- Three identical panels, stacked at 502 mm pitch, close the back of an air unit whose inside is cold and damp, or up to 80 °C. 900 a year.
- Datum: the panel's centre, with depth measured inward from the outer faces of the cabinet's rear lips.
- Lips: flat from 272 to 295 mm either side of centre, with M5 nuts at ±285 mm, at mid-height and 205 mm above and below.
- Seam between panels: a foam strip 12 mm deep and 3 mm thick, to be squeezed to 2 mm.
- Inner face: takes a glued 3 mm foam lining.
- Lowest panel: a tray ledge has its underside 248 mm below centre, and the tray's rear wall stands 2 mm deep.
- Each comes off alone for service.

Two jobs meet here: lying flat on the lips and pressing foam in the seams. The face is a plain 590 mm wide sheet that laps each lip by 23 mm, with no flange at the sides to hold it off. Six 6 mm holes match the nuts.

Top and bottom have 14 mm flanges, deep enough to back the 12 mm strip. They are 543 mm wide and slip between the lips with 0.5 mm a side. The panel is 500 mm high over them, so the 502 mm pitch leaves the 2 mm that squeezes the foam. On the lowest panel the bottom flange passes 1 mm under the tray's ledge.

The flanges also stiffen the long edges of the 1 mm DC01 sheet. Laser and press brake make the panel from one blank, with 5 mm corners on the wide part, and powder coat protects it from the damp.

The model, in CadQuery:

```python
"""Rear panel, about its centre: y points up and z inward from its outer face, so the lips' outer faces lie at z = 1."""

import cadquery as cq

W = 600
T = 1
R = 1
SIDE_X, INNER_X = W / 2 - T, W / 2 - 2 * T
SIDE_LIP = 27
SIDE_R = 3  # inside radius of the sides' long bends
LIP_X = 285  # line of the fixings in the sides' lips
REAR_H, REAR_W, REAR_LIP, REAR_SCREW_PITCH = 502, 2 * (INNER_X - SIDE_R), 14, 205
REAR_INNER = 2 * (SIDE_X - SIDE_LIP) - 1
FOAM_GAP = 2
SCREW_HOLE = 6


def pan(w, h, high, radius=R):
    """A sheet of w x h outside, on z = 0, with flanges at its ends (y)."""
    inside = (
        cq.Workplane("XY", origin=(0, 0, T))
        .box(w, h - 2 * T, high, centered=(True, True, False))
        .edges("|X and <Z")
        .fillet(radius)
    )
    return (
        cq.Workplane("XY")
        .box(w, h, high, centered=(True, True, False))
        .edges("|X and <Z")
        .fillet(radius + T)
        .cut(inside)
    )


plate = (
    cq.Workplane("XY")
    .box(REAR_W, REAR_H - FOAM_GAP - 2 * (R + T), T, centered=(True, True, False))
    .edges("|Z")
    .fillet(5)
    .faces(">Z")
    .workplane(origin=(0, 0, 0))
    .rarray(2 * LIP_X, REAR_SCREW_PITCH, 2, 3)
    .hole(SCREW_HOLE)
)

panel = pan(REAR_INNER, REAR_H - FOAM_GAP, REAR_LIP).union(plate)

result = panel
```
